- Joins the front end of a ball screw to the foot of a powered artificial leg, and swings a little at every stride.
- Datum: the pin's axis.
- Pin: 8 mm, in a plain lined bush of 8 × 10 × 12 mm.
- It stands between two cheeks 13 mm apart.
- Ball screw: 12 mm thick, square to the pin. Its shoulder must seat 17 mm from the datum, with an M8 stud 11 mm long ahead of it. The stud must not touch the bush.
- Load: 3.1 kN of pull at push-off, repeated for millions of strides.
- Open to dust and splashes.
- 150 a year.

A pull of 3.1 kN on an 8 × 12 mm bush gives 32 MPa, so I use the bush's full length and make the eye 12 mm wide. That leaves 0.5 mm to each cheek.

The eye is 16 mm high, with 3 mm of metal round the 10 mm seat. The two sides of the eye then share the pull over 2 × 3 × 12 = 72 mm², or 43 MPa. A light piece in 7075-T6 is enough for that.

From the round end the sides run straight back to a flat face at 17 mm, where the screw's shoulder seats. The M8 thread starts there. The bush's seat begins 12 mm in, so the 11 mm stud ends 1 mm short of it, and the shoulder stops the screw before the stud can press on the bush.

The outline and the bush's seat are milled from the side, and the thread is cut from the end.

The part in build123d (millimetres):

```python
"""Screw eye."""

import math
from build123d import *

LEAD_IN = 0.4
BUSH_WALL = 1
SCREW_STUD = 8
EYE_L, EYE_R, EYE_W, EYE_PIN_D = 17, 8, 12, 8  # the screw seats on its shoulder, with its stud 1 short of the bush


def at(x, y, z, out=(0, 0, 1)):
    """A place on a face, looking out of it: holes go in and screws stand there."""
    return Location(Plane((x, y, z), z_dir=out))


def belt(rims, plane=Plane.XY):
    """The outline of a belt laid anticlockwise round circles (x, y, radius); a negative radius is a hollow."""
    runs = []
    for (x0, y0, r0), (x1, y1, r1) in zip(rims, rims[1:] + rims[:1]):
        way = math.atan2(y1 - y0, x1 - x0) + math.asin((r0 - r1) / math.hypot(x1 - x0, y1 - y0))
        out = Vector(math.sin(way), -math.cos(way))
        runs.append((Vector(x0, y0) + out * r0, Vector(x1, y1) + out * r1))
    with BuildSketch(plane) as sketch:
        with BuildLine():
            for (start, end), (onward, _) in zip(runs, runs[1:] + runs[:1]):
                Line(start, end)
                if (onward - end).length > 1e-6:
                    TangentArc(end, onward, tangent=end - start)
        make_face()
    return sketch.sketch


def hole(d, depth):
    Cylinder(d / 2, depth, align=(Align.CENTER, Align.CENTER, Align.MAX), mode=Mode.SUBTRACT)


def funnel(d, depth):
    Cone(d / 2 - depth, d / 2, depth, align=(Align.CENTER, Align.CENTER, Align.MAX), mode=Mode.SUBTRACT)


def seat(d, depth, lead_in=LEAD_IN):
    """A bore with its lead-in."""
    hole(d, depth)
    funnel(d + 2 * lead_in, lead_in)


X = Vector(1, 0, 0)
Y = Vector(0, 1, 0)

with BuildPart() as eye:
    extrude(belt([(0, 0, EYE_R), (EYE_L, -EYE_R, 0), (EYE_L, EYE_R, 0)], Plane.XZ), EYE_W / 2, both=True)
    with Locations(at(0, EYE_W / 2, 0, Y)):
        seat(EYE_PIN_D + 2 * BUSH_WALL, EYE_W)
    with Locations(at(EYE_L, 0, 0, X)):
        hole(SCREW_STUD, EYE_L)

result = eye.part
```
